- Each wafer cassette has two pins, which line it up with a second one docked mouth to mouth, so that wafers slide across.
- Each pin stands in the front edge of an aluminium wall 9.5 mm thick, with its axis 5.7 mm from the outer face. At least 2 mm of aluminium must remain around its hole.
- A 1.5 mm vent crosses that hole, centred 7.5 mm behind the edge, and must stay open.
- The other cassette has a socket of about 5.25 mm, 6 mm deep. Play in it: 0.1 to 0.6 mm. The pin stands 4 mm proud.
- A clumsy docking can knock one pin sideways with 40 N.
- It must stay tight from 20 to 250 °C, in vacuum, without glue.
- Yearly need: 600.

The wall leaves 3.8 mm on the thin side of the axis, so the hole can be 3.5 mm at most in round numbers. The socket allows a 4.8 mm nose with 0.45 mm of play. That makes a stepped pin, and the step is useful: pressed home on its shoulder, it stands exactly 4 mm proud.

The shank is 3.52 mm, an interference of 0.02 mm. Aluminium outgrows the steel by about 0.005 mm at 250 °C, which leaves 0.015 mm. But the wall's 6061-T6 loses most of its strength in long bakes at that heat, so the bore creeps and much of the grip goes. Cooling gives the 0.005 mm back, which tightens the pin again; its hold at 250 °C is unproven. Before the yearly lot is made, bake a wall with its pins pressed in, over and over, and check that they sit tight both hot and cold. A 15° lead, 0.8 mm long, starts it straight. At 7 mm long, the shank leaves the vent open.

The 40 N knock at the tip gives 40 × 4 / 4.28 = 37 MPa in the shank, which is low for stainless 304. A 0.5 mm chamfer helps the nose find its socket. The pin is turned and parted from bar, then passivated.

CAD program (CadQuery, mm):

```python
"""Locating pin. Shoulder on z = 0, nose toward +z."""

from math import radians, tan
import cadquery as cq

PIN_D, PIN_PROUD, PIN_CHAMFER = 4.8, 4, 0.5
PIN_SEAT_D = 3.5
SHANK_D, SHANK_L = PIN_SEAT_D + 0.02, 7
SHANK_LEAD, SHANK_LEAD_L = 15, 0.8

lead_r = SHANK_D / 2 - SHANK_LEAD_L * tan(radians(SHANK_LEAD))

# Half profile: x is the radius, y runs along the pin axis
result = (
    cq.Workplane("XZ")
    .polyline([
        (0, -SHANK_L),
        (lead_r, -SHANK_L),
        (SHANK_D / 2, -SHANK_L + SHANK_LEAD_L),
        (SHANK_D / 2, 0),
        (PIN_D / 2, 0),
        (PIN_D / 2, PIN_PROUD - PIN_CHAMFER),
        (PIN_D / 2 - PIN_CHAMFER, PIN_PROUD),
        (0, PIN_PROUD),
    ])
    .close()
    .revolve(360, (0, 0, 0), (0, 1, 0))
)
```
